A jet engine's inlet flange faces a firewall, and the joint between them must be airtight, because the engine sucks the duct down to 26 kPa below the air outside. Both have a bore of 520 mm on one axis, and the flange is 576 mm outside. With the engine in place, 4.95 mm remain between the two flat faces. During fitting the engine is hoisted past the firewall 1.5 mm further back, then slid forward, and it must not scrape the seal on its way up. The seal stays on the firewall when the engine is out. Air comes in at down to -55 °C, and the engine shakes and grows a little. Two are needed a year.

The thickness settles this part. It must exceed 4.95 mm to seal, and stay under 4.95 + 1.5 = 6.45 mm so that the engine can rise past it. I take 6 mm: it is squeezed by 1.05 mm, or 17%, and leaves 0.45 mm free during the hoist.

Silicone stays soft at -55 °C, where many rubbers stiffen. Solid silicone would be far too stiff here, though. Even a soft grade, with a modulus of 1.5 MPa, pushes back with 0.175 x 1.5 MPa x 42,800 mm² = 11 kN if its faces slide freely, and with several times that when they grip, so the engine could not be slid home. The ring must be of closed-cell silicone sponge, in a firm grade that gives about 70 kPa at this squeeze. That makes 3 kN, which clamps can draw up, and it still presses well above the 26 kPa of suction. The bore is 520 mm, flush with the duct, so no lip stands in the air. The outside is 570 mm, which keeps the 25 mm wide ring wholly on the flange. That width gives 428 cm² to bond to the firewall, ample against the suction on its inner edge.

A plain flat ring needs no mould. For two a year I have it cut from sponge sheet by laser. Such sheet can be half a millimetre off its nominal thickness, so I measure it first: with its glue it must be 5.7 to 6.3 mm thick, to seal and still clear the engine.

The model, in build123d:

```python
"""Inlet seal."""

from build123d import *

INTAKE = [(400, 272, 164, 1336), (720, 275, 159, 1268), (1100, 278, 150, 1210), (1500, 275, 182, 1167), (1850, 268, 218, 1108), (2237, 260, 260, 1030)]
INLET_SEAL_T = 6  # firm closed-cell silicone sponge, about 70 kPa at 17% squeeze; 5.7 to 6.3 with its glue
CUT = Mode.SUBTRACT


def disc(centre, diameter):
    return Face(Wire.make_circle(diameter / 2)).moved(Pos(*centre))


thickness = INLET_SEAL_T
outline = disc((0, 0), 2 * INTAKE[-1][1] + 50)
round_holes = [(0, 0, 2 * INTAKE[-1][1])]
windows = ()

with BuildPart() as piece:
    with BuildSketch():
        add(outline)
        for window in windows:
            add(window, mode=CUT)
        for x, y, diameter in round_holes:
            with Locations((x, y)):
                Circle(diameter / 2, mode=CUT)
    extrude(amount=thickness / 2, both=True)

result = piece.part
```
